- Job: lines the hole where a motor's leads leave its aluminium housing, and keeps pulls on the connector away from the coil ends.
- Datum: the flat outer seat of the housing. The hole is 6 mm across and square to it, with a counterbore 7 mm across and 1.5 mm deep.
- The wall's sharp inner edge lies 7.9 to 8.9 mm below the seat, 8.05 mm at the middle lead. A steel flat lies 10.5 mm below the seat.
- Three phase leads, side by side at 1.5 mm pitch, and a thin sensor pair run along that flat and turn 90 degrees into the hole. Further out they share a sleeve 3.8 mm across.
- A connector block and an earth terminal lie on the seat. They overlap the counterbore's edge by 0.7 and 0.6 mm.
- It is fitted from outside, over leads without contacts.
- The winding nearby may reach an estimated 130 °C, still to be tested.
- 1,000 a year.

The leads need a soft edge where they turn and a firm grip further out, so one bore does both. Its first 4 mm is 3.5 mm across and squeezes the 3.8 mm sleeve by 0.3 mm. From there it flares to 5.4 mm, which takes the 4.5 mm row of phase leads.

The grommet is 8.3 mm long. At the middle lead its lip stands 0.25 mm past the metal edge, but on one side it ends 0.6 mm short, where chafing is to be tested. 2.2 mm remains above the steel flat. The outer phase lead on the short side turns over bare metal, and a sharp edge there could cut its insulation. A lip long enough to cover it would leave the 1.5 mm leads only 1.6 mm, so the housing's designer is asked to round the hole's inner edge to a 0.5 mm radius, before plating. The rounding starts at least 7.4 mm below the seat, clear of the grommet's grip, which ends at 4 mm.

Outside, a 6.2 mm band presses into the 6 mm hole. The nose tapers to 6 mm so that it starts by hand. A rim of 7 x 1.5 mm fills the counterbore: its step stops an inward pull, and the block and earth terminal over its edge stop an outward one.

Silicone stays elastic at 130 °C. It is compression moulded. The outside only narrows towards the nose, so it leaves the cavity without an undercut.

The model, in FreeCAD:

```python
"""Lead grommet. Its rim's outer face, flush with the housing's seat, lies on z = 0; z runs into the housing."""

import FreeCAD as App
import Part
from FreeCAD import Vector

LEAD_HOLE = 6
GROMMET_L, GROMMET_BORE, GROMMET_GRIP, GROMMET_MOUTH = 8.3, 3.5, 4, 5.4
GROMMET_SEAT, GROMMET_RIM, GROMMET_SQUEEZE = 7, 1.5, 0.2  # its rim is caught in a counterbore, under block and earth lug

# Points (diameter, z) of the turned outlines
GROMMET_OUT = [
    (GROMMET_SEAT, 0),
    (GROMMET_SEAT, GROMMET_RIM),
    (LEAD_HOLE + GROMMET_SQUEEZE, GROMMET_RIM),
    (LEAD_HOLE + GROMMET_SQUEEZE, GROMMET_GRIP),
    (LEAD_HOLE, GROMMET_L),
]
GROMMET_IN = [
    (GROMMET_BORE + 2 * 0.5, 0),
    (GROMMET_BORE, 0.5),
    (GROMMET_BORE, GROMMET_GRIP),
    (GROMMET_MOUTH, GROMMET_L),
]


def section(outside, inside):
    """Half the section of a round piece."""
    points = [Vector(d / 2, 0, z) for d, z in inside + outside[::-1]]
    return Part.Face(Part.makePolygon(points + points[:1]))


result = section(GROMMET_OUT, GROMMET_IN).revolve(Vector(0, 0, 0), Vector(0, 0, 1), 360)
Part.show(result)
```
